Two gas cylinders, 219 to 232 mm across, stand side by side in a cabinet with their axes 400 mm apart, and one part must keep both upright at about two thirds of their height. It is carried by two upright rails, 335 mm either side of the middle and drilled for M6 every 50 mm, whose front faces lie 138 mm behind the axes of the largest cylinders. Each cylinder is tied back by a 25 x 1.5 mm webbing strap that takes a full turn round the part and may be pulled forward with 300 N; 400 a year, for a dry room.

Both cylinders pull on one beam between the rails, so bending decides its shape. With 300 N at each saddle, 135 mm inside the rails, the moment is 300 × 135 = 40.5 Nm. A flat 2 mm strip 84 mm high offers only 56 mm³ and would see over 700 MPa. Folded flanges along top and bottom turn it into a channel. At its weakest, behind the saddles, they are still 22 mm deep, and the section has about 530 mm³. That gives 76 MPa, which 2 mm DC01 carries.

The flanges are 75 mm deep, with saddles of 116 mm radius cut into them. A 232 mm cylinder fits the curve, and a smaller one rests at its middle. The flanges reach 53 mm forward round the cylinder and hold it sideways.

Slots 32 × 6 mm, 95 mm either side of each cylinder's middle, let two layers of webbing through. Their edges are brushed round so they do not cut it. The holder is laser cut, folded and powder coated, with four 6.6 mm holes for the rail bolts.

CAD program (build123d, mm):

```python
"""Holder. The slots' edges are brushed round before coating, for the webbing."""

from build123d import *

MID = 2
THICK = 3
M6_HOLE = 6.6
SIDES = (-1, 1)
RAIL_X = 335
RAIL_PITCH = 50
HOLDER_L = 704
HOLDER_H = 84
HOLDER_D = 75
CYLINDER_X = 200
SADDLE_R = 116
SADDLE_ROOT = 22
STRAP_W = 25
STRAP_X = 95


def folded(t, *points):
    """Section of a folded sheet, which lies left of the line through the points. A third number is that corner's radius."""
    face = [Vector(*p[:2]) for p in points]
    left = [(b - a).normalized().rotate(Axis.Z, 90) for a, b in zip(face, face[1:])]
    back = [p + (a + b) * (t / (1 + a.dot(b))) for p, a, b in zip(face, left[:1] + left, left + left[-1:])]
    turns = [1 if a.cross(b).Z > 0 else -1 for a, b in zip(left, left[1:])]
    with BuildSketch() as section:
        Polygon(*face, *back[::-1], align=None)
        for point, turn, near, far in zip(points[1:], turns, face[1:], back[1:]):
            radius = point[2] if len(point) > 2 else 2 * t if turn > 0 else t
            fillet(section.vertices().sort_by_distance(near)[0], radius)
            fillet(section.vertices().sort_by_distance(far)[0], radius - turn * t)
    return section.sketch


def pierce(plane, d, points, reach=THICK):
    """Holes through the sheet that lies at the plane."""
    with BuildSketch(plane) as holes:
        with Locations(*points):
            Circle(d / 2)
    extrude(holes.sketch, reach, both=True, mode=Mode.SUBTRACT)


HOLDER_BOLTS = [(s * RAIL_X, t * RAIL_PITCH / 2) for s in SIDES for t in SIDES]

z = HOLDER_H / 2
with BuildPart() as holder:
    extrude(Plane.YZ * folded(MID, (-HOLDER_D, -z), (0, -z), (0, z), (-HOLDER_D, z)), HOLDER_L / 2, both=True)
    pierce(Plane.XY, 2 * SADDLE_R, [(s * CYLINDER_X, -SADDLE_ROOT - SADDLE_R) for s in SIDES], z)
    fillet(holder.edges().filter_by(Axis.Z).group_by(Axis.Y)[0], 8)
    pierce(Plane.XZ, M6_HOLE, HOLDER_BOLTS)
    with BuildSketch(Plane.XZ):
        with Locations(*[(s * CYLINDER_X + t * STRAP_X, 0) for s in SIDES for t in SIDES]):
            SlotCenterToCenter(STRAP_W + 1, 6, rotation=90)
    extrude(amount=MID, mode=Mode.SUBTRACT)

result = holder.part
```
